- Job: stop a toothed belt from running off the side of its pulley, and set the distance to the bearing. One sits at each side of the pulley.
- Datum: the end face of the pulley's teeth, z = 0, on the pulley's axis.
- Slides on a 45.01 mm journal. The teeth are 51.4 mm in diameter, and the belt's back runs at 54.9 mm.
- The bearing's inner ring, 45 to 54 mm in diameter, presses against it at z = 9 mm. It must not touch the seal or the outer ring.
- The nearest surface of a fixed screw is 32 mm from the axis.
- Turns at up to 1,818 rpm; the belt's edge rubs lightly.
- Quantity: 4,000 a year.

The ring is pinched between teeth and bearing, so it needs no fastening of its own. It is turned from 6061-T6 tube and hard anodised against the belt's rubbing edge.

Its flange is 58 mm in diameter. That stands 1.6 mm above the belt's back and stays 3 mm from the fixed screw. The belt side falls away by 0.5 mm from the tooth tips to the rim, which leads a wandering belt back in. The flange is 2 mm thick.

Behind it a hub, 51 mm in diameter, runs on to exactly 9 mm. It is smaller than the bearing's 54 mm inner ring, so it presses on that ring only. The 45.08 mm bore slides over the journal by hand and still centres the flange. All edges at the bore are chamfered to clear the corner beside the teeth.

CAD program (build123d, mm):

```python
"""Flange ring. Keeps the belt on the teeth and spaces the bearing; the belt's side is at z = 0."""

import math
from build123d import *

LEAD_IN = 0.3  # chamfer at a hole's mouth
BELT_PITCH = 5
BELT_LAND = 0.57
TEETH = 33
PITCH_R = TEETH * BELT_PITCH / (2 * math.pi)
BEARING_Y = 35  # inner faces
PULLEY_FACE = 52
PULLEY_D = 2 * (PITCH_R - BELT_LAND)
FLANGE_D, FLANGE_T, FLANGE_TAPER, FLANGE_HUB, FLANGE_BORE = 58, 2, 0.5, 51, 45.08


def turned(outline):
    """A solid of revolution about z from (radius, z) corners."""
    with BuildPart() as body:
        with BuildSketch(Plane.XZ):
            Polygon(*outline, align=None)
        revolve(axis=Axis.Z)
    return body.part


length, bore = BEARING_Y - PULLEY_FACE / 2, FLANGE_BORE / 2

result = turned([(bore + LEAD_IN, 0), (PULLEY_D / 2, 0), (FLANGE_D / 2, FLANGE_TAPER), (FLANGE_D / 2, FLANGE_T), (FLANGE_HUB / 2, FLANGE_T), (FLANGE_HUB / 2, length - LEAD_IN),
               (FLANGE_HUB / 2 - LEAD_IN, length), (bore + LEAD_IN, length), (bore, length - LEAD_IN), (bore, LEAD_IN)])
```
